On this tricycle the pedals drive the front wheel directly. Design the piece that links one pedal to the wheel hub; the other side has its own. Datum: the wheel's axis and middle plane.

- Hub: 12.8 mm bore, reaching 46 mm from the middle plane. Each side may use its half.
- Bearing: 13 mm bore, from 50.5 to 74.5 mm out.
- Fork parts reach 76 mm out near the axis. The arm must pass them with a 12 mm finger gap.
- Pedal: 80 mm long, 13 mm bore, parallel to the axis, with its middle 163 mm out and 1 mm of end play. A separate collar holds its inner end, and a 2 mm washer and an M10 lock nut 11.4 mm high its outer end.
- Throw: 75 to 95 mm.
- Load: 312 N at the pedal's middle.
- Outdoors; 20,000 a year.

Journal, arm and spindle can be one bent rod, with no joints to loosen. I use 12.7 mm bright S355, which fits all three bores and welds well to the hub.

The worst section is in the middle of the bearing. There the load makes 312 N x 101 mm = 32 N m of bending and, with an 85 mm throw, 27 N m of torque. Together that is about 194 MPa, so the rod first yields at about 1.8 times the load.

Both bends have a 22 mm centre-line radius, 1.2 rod diameters on the inside. The arm's centre is 97.5 mm out, which leaves 15 mm to the fork parts.

The spindle ends in a shoulder 203.5 mm out, where the washer seats, so the nut can be tight and the pedal still turns. Beyond it are 15 mm of M10 thread, cut with the shoulder by the threading head. Both ends are chamfered. A thin zinc coat keeps the journal in size.

CAD program (CadQuery, mm):

```python
"""Crank. Half of the crank: journal, arm and pedal spindle. The halves butt in the middle of the hub"""

import cadquery as cq

END_PLAY = 1  # of the pedal, in all
PEDAL_COLLAR = (13, 20, 2)
CRANK_THREAD = 10
CRANK_THREAD_L = 15
ROD_CHAMFER = 1
ROD, THROW, ARM_Y, CRANK_R = 12.7, 85, 97.5, 22
PEDAL_L = 80
COLLAR_Y = ARM_Y + CRANK_R + 1
PEDAL_Y = COLLAR_Y + PEDAL_COLLAR[2] + END_PLAY / 2 + PEDAL_L / 2
CRANK_SHOULDER = PEDAL_Y + PEDAL_L / 2 + END_PLAY / 2

centre_line = (
    cq.Workplane("XZ")
    .moveTo(0, 0)
    .lineTo(0, ARM_Y - CRANK_R)
    .tangentArcPoint((CRANK_R, ARM_Y), relative=False)
    .lineTo(THROW - CRANK_R, ARM_Y)
    .tangentArcPoint((THROW, ARM_Y + CRANK_R), relative=False)
    .lineTo(THROW, CRANK_SHOULDER + CRANK_THREAD_L)
)

ring = (
    cq.Workplane("XY", origin=(THROW, 0, CRANK_SHOULDER))
    .circle(ROD)
    .circle(CRANK_THREAD / 2)
    .extrude(CRANK_THREAD_L)
)

crank = (
    cq.Workplane("XY")
    .circle(ROD / 2)
    .sweep(centre_line)
    .cut(ring)
    .faces("<Z or >Z")
    .edges()
    .chamfer(ROD_CHAMFER)
)

result = crank
```
